When a robotic mower docks, a flat tongue slides into its nose. This part carries the charging current from one side edge of the tongue to a lead.
- It sits on a flat plastic seat, held by a 3.5 mm screw that also clamps the lead's ring terminal.
- Measured from the screw's axis: the tongue's side face passes 8 mm outboard, give or take 1 mm once its end is within 18 mm of the seat. Farther out, the socket's guide ribs, above and below this part, flare by 2 mm in every 3. The socket's wall rises 11 mm outboard at the seat and 12 mm at 19 mm above it, then flares to 25 mm at 48 mm.
- The tongue arrives square to the seat. Docked, its end is within 15 mm of the seat.
- Two low ribs on the seat, 10.3 mm apart, can stop rotation.
- 2.5 A at 25.2 V; about 5,000 dockings; damp air and grass dust.
- 40,000 a year.

One strip can be seat, spring and contact, which suits a progressive die at this volume. Phosphor bronze conducts and springs; 5 µm of nickel protects it.

The strip is 0.4 × 10 mm, so it just fits between the ribs. A 13.6 mm foot has a 4 mm screw hole. The strip then turns up by 100°, so its 19 mm leg leans 10° toward the tongue. At the knee it bends back 45°, and the 6 mm tip makes a ramp for the arriving tongue.

The knee stands 6.5 mm outboard of the screw. The tongue at 8 ± 1 mm therefore pushes it back by 0.5 to 2.5 mm. The leg alone has a stiffness of 3 × 110,000 × 0.053 / 19³ = 2.6 N/mm. The 2.4 mm bend at its root and the foot's free 4.6 mm beside the ring terminal flex too, under a lever of 20 mm: 110,000 × 0.053 / (19³ / 3 + 20² × (2.4 + 4.6 / 4)) = 1.6 N/mm, which gives 0.8 to 4 N. At the most the root sees 4 × 20 / 0.267 = 300 MPa, which would set soft strip, so the strip must be spring temper.

With a 4 mm tip, the ramp could miss the tongue. It would end 9.0 mm outboard and 25 mm above the seat, where the guide ribs still let the tongue's side out to 9 + 7 × 2/3 = 13.7 mm. An off-centre tongue would then land on the strip's end and crush it. The 6 mm tip takes the ramp out to 10.2 mm, 26.6 mm above the seat. That alone isn't enough, as the ribs let the tongue out to 9 + 8.6 × 2/3 = 14.7 mm there. The socket's designer is therefore asked for ribs that hold the tongue to its 1 mm from 27 mm above the seat instead of 18; without them, the strip's end can still be crushed. Beyond that they must flare by 1 mm in every 1, to meet the wall 21 mm outboard and 39 mm above the seat: at 2 in 3 they would still stand 2 mm inside it at the mouth, and an off-centre tongue could stop on their ends. Pushed back fully, the tip reaches about 14 mm outboard and clears the flared wall by about 1 mm.

CAD program (FreeCAD, mm):

```python
"""Charging contact. The foot lies on z = 0 with its screw hole at the origin."""

import math
import FreeCAD as App
import Part
from FreeCAD import Vector

CLAMP_SCREW = (3.5, 13, 2.8, 7.5, 4)
CONTACT_T = 0.4
CONTACT_W = 10
CONTACT_R = 1.2
CONTACT_LEGS, CONTACT_BENDS = (13.6, 19, 6), (100, -45)  # flat lengths, and the angles between them: the knee stands 6.5 from the screw's axis, and the ramp ends at 10.2


def bent_strip(legs, bends, radius, t):
    """The section, in the XZ plane, of a bent strip that starts along +x with its underside on z = 0; a positive bend turns up."""
    at, way, sides = Vector(0, 0, t / 2), Vector(1, 0, 0), ([], [])
    left = lambda v: Vector(-v.z, 0, v.x)
    turn = lambda v, angle: App.Rotation(Vector(0, -1, 0), angle).multVec(v)
    for leg, bend in zip(legs, (*bends, 0)):
        for edges, off in zip(sides, (t / 2, -t / 2)):
            start = at + left(way) * off
            edges.append(Part.LineSegment(start, start + way * leg).toShape())
        at = at + way * leg
        if bend:
            centre = at + left(way) * math.copysign(radius + t / 2, bend)
            swing = lambda p, share: centre + turn(p - centre, bend * share)
            for edges, off in zip(sides, (t / 2, -t / 2)):
                edges.append(Part.Arc(*(swing(at + left(way) * off, share) for share in (0, 0.5, 1))).toShape())
            at, way = swing(at, 1), turn(way, bend)
    ends = [Part.LineSegment(sides[0][k].Vertexes[k].Point, sides[1][k].Vertexes[k].Point).toShape() for k in (0, -1)]
    return Part.Face(Part.Wire([*sides[0], ends[1], *reversed(sides[1]), ends[0]]))


section = bent_strip(CONTACT_LEGS, CONTACT_BENDS, CONTACT_R, CONTACT_T)
section.translate(Vector(-CONTACT_W / 2, -CONTACT_W / 2, 0))
contact = section.extrude(Vector(0, CONTACT_W, 0))
contact = contact.cut(Part.makeCylinder(CLAMP_SCREW[4] / 2, 2, Vector(0, 0, -1)))

result = contact
Part.show(result)
```
